Most of the power and control units of a driverless truck, about 8.5 kg, mount on this part, which stands in front of a steel bulkhead; 300 are needed a year. The widest are a motor controller of 240 × 150 mm, which gives off about 150 W while lifting, a navigation computer of 220 × 120, a 200 mm rail and a 160 × 100 circuit board; a 130 × 150 controller, a 76 × 130 converter, a contactor, a fuse and a horn are smaller. From the truck's middle and a row of mast bolts in the bulkhead (265 and 315 mm either side, with 16 mm dowels at 195 and 230), six M8 threads lie 266 mm below and 184 above, at -170, 105 and 385 mm across, and the room is 880 mm wide, from 295 below to 215 above; bolts and dowels must stay within reach.

The motor controller's heat picks the material: aluminium conducts it two to three times better than mild steel, so the whole panel helps to cool it. 5052 in 8 mm is also thick enough to tap, and M5 screws get up to 8 mm of thread without nuts behind. The panel weighs under 8 kg, where steel would weigh 22.

I lay the units out in two rows, with the power units below and the computer, rail, board and horn above. The strip between them falls on the mast bolts and also takes the wiring. There I cut 30 mm holes for a socket on each bolt and 22 mm holes for the dowels' puller, so the mast can be retightened with the panel in place.

That makes 745 × 480 mm, held by six M8 screws in 9 mm holes. The outline and the large holes are laser-cut in one pass, and the small ones are then drilled and tapped.

The part in FreeCAD (millimetres):

```python
"""Control panel. x runs across from the truck's middle and y up from the floor, so the mast bolts lie at y = 1066; the units stand on the face z = 0, and the bulkhead is on the +z side."""

import FreeCAD as App
import Part
from FreeCAD import Vector

SIDES = (-1, 1)
CLEAR = {3: 3.4, 4: 4.5, 5: 5.5, 6: 6.6, 8: 9, 10: 11, 12: 13.5, 16: 17.5}  # ISO 273 medium
BACK_X = 468
PLATE = 10
WALL_X = BACK_X - PLATE
WAIST_Z, WAIST_BOLTS = 1066, (-315, -265, 265, 315)
WAIST_DOWEL, WAIST_DOWELS = 16, [(y, WAIST_Z) for y in (-230, -195, 195, 230)]  # they take the joint's 29 kN of shear a side, the bolts only its pull
PANEL_X, PANEL_T, PANEL_Y, PANEL_Z = 440, 8, (-345, 400), (785, 1265)
PANEL_SCREWS = [(y, z) for y in (-170, 105, 385) for z in (800, 1250)]
LOOM_Z = 1035
LOOM_Y = (-300, 355)
RAIL_AT, RAIL_SCREWS = (-5, 1170), (-90, 90)
BOARD_AT = (210, 1160)
BOARD_HOLES = (148, 88)
UNITS = {"Traction and pump inverter": ((-30, 895), (240, 150, 70), PANEL_X), "Steering inverter": ((-262, 895), (130, 150, 55), PANEL_X),
         "Main contactor": ((160, 895), (64, 80, 70), PANEL_X), "Main fuse": ((245, 895), (40, 120, 30), PANEL_X),
         "Converter": ((335, 895), (76, 130, 45), PANEL_X), "Navigation controller": ((-222, 1160), (220, 120, 58), PANEL_X),
         "Horn": ((345, 1160), (60, 60, 40), PANEL_X), "Charger": ((0, 590), (220, 200, 70), WALL_X)}


def rect(u0, u1, v0, v1, r):
    plate = Part.makeBox(u1 - u0, v1 - v0, PANEL_T, Vector(u0, v0, 0))
    corners = [e for e in plate.Edges if e.BoundBox.ZLength > PANEL_T / 2]
    return plate.makeFillet(r, corners)


def grid(w, h, at=(0, 0)):
    """The corners of a rectangle; its two ends if w or h is 0."""
    return sorted({(at[0] + i * w / 2, at[1] + j * h / 2) for i in SIDES for j in SIDES})


def holes(d, spots):
    """Through holes, square to the plane."""
    return [Part.makeCylinder(d / 2, PANEL_T + 2, Vector(x, y, -1)) for x, y in spots]


def unit_screws(name):
    at, (w, h, _), _ = UNITS[name]
    return grid(w - 20 if w > 100 else 0, h + 16, at)


def loom_screws():
    return [(LOOM_Y[0] - 24, LOOM_Z), (LOOM_Y[1] + 24, LOOM_Z)]


def board_screws(at=(0, 0)):
    return grid(*BOARD_HOLES, at) + grid(0, BOARD_HOLES[1], at)


panel = rect(*PANEL_Y, *PANEL_Z, 8)
cutters = holes(CLEAR[8], PANEL_SCREWS)
cutters += holes(5, [spot for name in UNITS if name != "Charger" for spot in unit_screws(name)] + loom_screws() + [(RAIL_AT[0] + y, RAIL_AT[1]) for y in RAIL_SCREWS])
cutters += holes(3, board_screws(BOARD_AT))
cutters += holes(30, [(y, WAIST_Z) for y in WAIST_BOLTS])  # for a socket on the mast's bolts
cutters += holes(WAIST_DOWEL + 6, WAIST_DOWELS)  # and for the dowels' puller

result = panel.cut(cutters)
Part.show(result)
```
